This socket holds a landing leg under a multicopter's hub. Datum: where the leg's axis meets the underside of the hub plate, y outward, z up.

- The leg is a 22 mm tube, leaning outward by 10 degrees as it goes down. Its top is 30 mm down the axis. A 3.2 mm cross hole, reached from the outer side, is 30 mm below that top.
- A collar on the leg bears up against the socket's lower end, 110 mm down the axis.
- Above the 3 mm plate is an aluminium fork with M3 threads at x = ±18.5, y = -0.4 and 21.6.
- A folding arm comes down beyond y = 29 at the plate. Folded, it hangs parallel to the leg, at least 28 mm from the leg's axis.
- Worst landing: 124 N up and 38 N outward at the foot, at y = 81, z = -457.
- The leg must come out for repair.
- Six a year are needed, for outdoor use.

The landing tries to tip the socket about its flange's outer edge, at y = 27.6: 38 x 0.457 + 124 x 0.053 = 24 N m. The inner pair of screws takes most of it, about 410 N each, or 81 MPa in an M3 thread. The screws go on through the plate into the fork, so neither the plate nor nylon threads carry the load.

The flange is 50 x 44 mm and 10 mm thick, with a 5 mm rib down to the sleeve. The sleeve is 28 mm outside and takes 80 mm of leg. At the leg's upper end the nylon works alone, as a ring 22.25 mm inside. There it carries 25.6 N m at about 20 MPa, which PA12 stands.

The lower end is slit and pinched by one screw. A lock screw enters the leg's hole, sets its heading and keeps it in if the clamp creeps. Powder printing gives the 10 degree angle and the rib without a mould.

CAD program (CadQuery, mm):

```python
"""Leg socket. Bolted to the hinge fork above it, which leads the landing's moment into both hub plates."""

import math
import cadquery as cq

M3_CLEAR = 3.4
HEAD_ROOM = 6.2
NUT_T = 2.4
NUT_ROOM = 5.5
INSERT_D = 4
INSERT_HOLE = 7.5
LOCK_D = 8
LOCK_H = 6.5
LUG_HALF, LUG_W, LUG_EDGE, SLIT = 6, 10, 4.5, 2
SLIP, LEAD_IN = 0.25, 0.5  # play of a tube in its clamp, and the chamfer at the mouth
LOWER_Z = 469
PIVOT_R = 160
KNUCKLE_R = 6
FORK_SCREWS = [(-14, -18.5), (-14, 18.5)]
FORK_FEET = [(-36, -18.5), (-36, 18.5)]  # tapped from below only
SKID_Y = 205
SKID_CAP_D = 24
SKID_Z = SKID_CAP_D / 2
LEG_D, LEG_L, LEG_START, SPLAY = 22, 424, 10, 10
LEG_TOP = (LOWER_Z - SKID_Z) / math.cos(math.radians(SPLAY))
SOCKET_Y = SKID_Y - LEG_TOP * math.sin(math.radians(SPLAY))
SOCKET_D = 28
SOCKET_L = 110
SOCKET_FLANGE = (50, 44, 10)
SOCKET_SCREWS = [(y, PIVOT_R + x - SOCKET_Y) for x, y in FORK_SCREWS + FORK_FEET]  # they pass the lower plate into the fork
LEG_LOCK = 30


def splayed(shape):
    """Lean a shape drawn round the z axis onto the leg's axis."""
    return shape.rotate((0, 0, 0), (1, 0, 0), SPLAY)


def pinch(body, d, z, slit=LUG_W):
    """Two lugs on a sleeve round a tube of d, with the slit between them and room for screw and nut."""
    screw_y = -(d / 2 + LUG_EDGE)
    lugs = cq.Workplane("XY", origin=(0, screw_y - 0.25, z)).box(2 * LUG_HALF, 2 * LUG_EDGE - 0.5, LUG_W)
    gap = cq.Workplane("XY", origin=(0, screw_y + 0.5, z)).box(SLIT, 2 * LUG_EDGE + 3, slit)
    # Where the head of a clamp's M3 screw bears.
    screw_seat = cq.Workplane("YZ", origin=(-LUG_HALF, screw_y, z))
    head_room = screw_seat.circle(HEAD_ROOM / 2).extrude(-12)
    shank = screw_seat.circle(M3_CLEAR / 2).extrude(2 * LUG_HALF)
    # The floor of the pocket for a clamp's lock nut.
    nut_seat = cq.Workplane("YZ", origin=(LUG_HALF - NUT_T, screw_y, z))
    nut_room = nut_seat.polygon(6, NUT_ROOM / math.cos(math.radians(30))).extrude(14)
    return (
        body.union(splayed(lugs))
        .cut(splayed(gap))
        .cut(splayed(head_room))
        .cut(splayed(shank))
        .cut(splayed(nut_room))
    )


def bore(body, d, depth):
    """A tube's seat, down from its mouth, with a lead-in."""
    r = (d + SLIP) / 2
    seat = (
        cq.Workplane("XZ", origin=(0, 0, -SOCKET_L))
        .polyline([(0, 0), (r + LEAD_IN, 0), (r, LEAD_IN), (r, depth), (0, depth)])
        .close()
        .revolve(360, (0, 0), (0, 1))
    )
    return body.cut(splayed(seat))


def lock_boss(body, d, z):
    """Its screw places the tube, and keeps it when the clamp's nylon has crept."""
    # Where a lock screw's head bears.
    lock_seat = cq.Workplane("XZ", origin=(0, d / 2 + LOCK_H, z))
    boss = lock_seat.circle(LOCK_D / 2).extrude(LOCK_H - 1)
    insert_hole = lock_seat.circle(INSERT_D / 2).extrude(INSERT_HOLE)
    return body.union(splayed(boss)).cut(splayed(insert_hole))


width, depth, thick = SOCKET_FLANGE
rows = [y for _, y in SOCKET_SCREWS]

sleeve = cq.Workplane("XY", origin=(0, 0, -4)).circle(SOCKET_D / 2).extrude(-(SOCKET_L - 4))
rib = (
    cq.Workplane("XZ", origin=(0, sum(rows) / len(rows), 0))
    .polyline([(-10, -36), (10, -36), (width / 2, -thick), (-width / 2, -thick)])
    .close()
    .extrude(2.5, both=True)
)
flange = (
    cq.Workplane("XY", origin=(0, PIVOT_R - KNUCKLE_R - 2 - SOCKET_Y - depth / 2, -thick))
    .box(width, depth, thick, centered=(True, True, False))
    .edges("|Z")
    .fillet(5)
)
socket = splayed(sleeve).union(rib).union(flange)

socket = bore(socket, LEG_D, LEG_START + LEG_L - LEG_TOP + SOCKET_L)
socket = socket.cut(splayed(cq.Workplane("XY").circle(6).extrude(SOCKET_L / 2, both=True)))
socket = lock_boss(socket, LEG_D, LEG_START + LEG_L - LEG_LOCK - LEG_TOP)
socket = pinch(socket, LEG_D, LUG_W / 2 - SOCKET_L, 70)
socket = socket.cut(cq.Workplane("XY").pushPoints(SOCKET_SCREWS).circle(M3_CLEAR / 2).extrude(-thick))

result = socket
```
